- Takes the pull of the supply and motor cables where they enter a cabinet from below, so that none reaches the terminals.
- Datum: top of the entry plate, at its middle; x to the right, y to the rear, z up.
- The plate is 220 × 104 and lies over a floor opening that ends at x = ±85. M5 studs stand at its rear edge, at x = 0 and ±98, y = 42. The middle one holds the plate alone. The plate rests on a washer at each stud, 2 mm above the floor, with foam between.
- The cables rise vertically at x = ±36, y = 0, through grommets with rims 48 across and 2.2 high.
- Each is held by a bought clip for 22 mm. The clip's seat lies 12.4 behind the cable's axis, and its M5 screw 19 to the outer side.
- Load: allow 100 N downward on each cable.
- Indoors, over a trench. One person fits it from the front. 1,200 a year.

The clips need an upright face 12.4 mm behind the cables, but the grommets' rims reach back 24 mm. So the bracket is an angle that arches over them: between its feet the upright starts 9 mm above the plate, 6.8 mm clear of the rims.

What remains of the horizontal leg is two feet, 24 mm wide, from x = 86 outward. They stand beyond the floor's opening, at the corner studs, where the plate rests on its washers. Each has a 6.6 mm hole for a corner stud. The middle stud stays free.

The upright is 32 mm high, with 5.5 mm holes for the clip screws at x = ±55, 22 mm up.

A cable's 100 N acts 16.4 mm in front of the line where the foot begins to bear on the plate. On the foot's section of 24 × 2 mm that gives 1,640 / 16 = 103 MPa, which 2 mm galvanised sheet bears. The part is cut by laser and bent once, and needs no paint.

CAD program (OpenSCAD, mm):

```openscad
// Cable bracket. An angle on the gland plate's rear studs that arches over the grommets; the plate's middle is the origin.

$fn = 96;
eps = 0.01;

HEAVY = 2; // sheet thickness
CLEAR_5 = 5.5; // clearance holes by thread
CLEAR_6 = 6.6;
GLAND_PLATE = [220, 104];
GLAND_STUDS = [196, 84];
GLAND_R = 5;
GROMMET_PITCH = 72;
SITE_CLIP_D = 22; // takes the pull of each cable
SITE_CLIP_T = 1.4;
SITE_CLIP_REACH = 19;
GRIP_Y = SITE_CLIP_D / 2 + SITE_CLIP_T; // the cable bracket's face, behind the cables' axes
// the bracket's height, its clips, the arch over the grommets and its feet
GRIP_H = 32;
GRIP_Z = 22;
GRIP_ARCH = 9;
GRIP_FOOT = 24;
GRIP_SCREW_X = GROMMET_PITCH / 2 + SITE_CLIP_REACH;

length = GLAND_PLATE[0];
wide = GLAND_PLATE[1];

// The waste outside a corner of radius r, with the corner at the origin and the part towards +x and +y.
module corner(r) {
    difference() {
        translate([-eps, -eps]) square(r + eps);
        translate([r, r]) circle(r);
    }
}

// The section of an angle of sheet t thick, with a square bend of inside radius t.
module folded(size, t) {
    difference() {
        square(size);
        corner(2 * t);
        translate([t, t])
            difference() {
                square(size);
                corner(t);
            }
    }
}

difference() {
    rotate([90, 0, 90])
        linear_extrude(length, center = true)
            translate([GRIP_Y, 0]) folded([wide / 2 - GRIP_Y, GRIP_H], HEAVY);

    // arch over the grommets
    translate([0, wide, 0])
        rotate([90, 0, 0])
            linear_extrude(wide)
                offset(r = HEAVY)
                    square([length - 2 * GRIP_FOOT - 2 * HEAVY, 2 * GRIP_ARCH - 2 * HEAVY], center = true);

    for (side = [0, 1]) mirror([side, 0, 0]) {
        // top corner
        translate([length / 2, wide, GRIP_H])
            rotate([90, 0, 0])
                linear_extrude(wide) rotate(180) corner(GLAND_R);

        // corners of the foot
        translate([0, wide / 2, -eps])
            linear_extrude(HEAVY + 2 * eps) {
                translate([length / 2, 0]) rotate(180) corner(GLAND_R);
                translate([length / 2 - GRIP_FOOT, 0]) rotate(-90) corner(GLAND_R);
            }

        // stud hole
        translate([GLAND_STUDS[0] / 2, GLAND_STUDS[1] / 2, -eps])
            cylinder(d = CLEAR_6, h = HEAVY + 2 * eps);

        // clip screw hole
        translate([GRIP_SCREW_X, GRIP_Y + HEAVY / 2, GRIP_Z])
            rotate([90, 0, 0])
                cylinder(d = CLEAR_5, h = HEAVY + 2 * eps, center = true);
    }
}
```
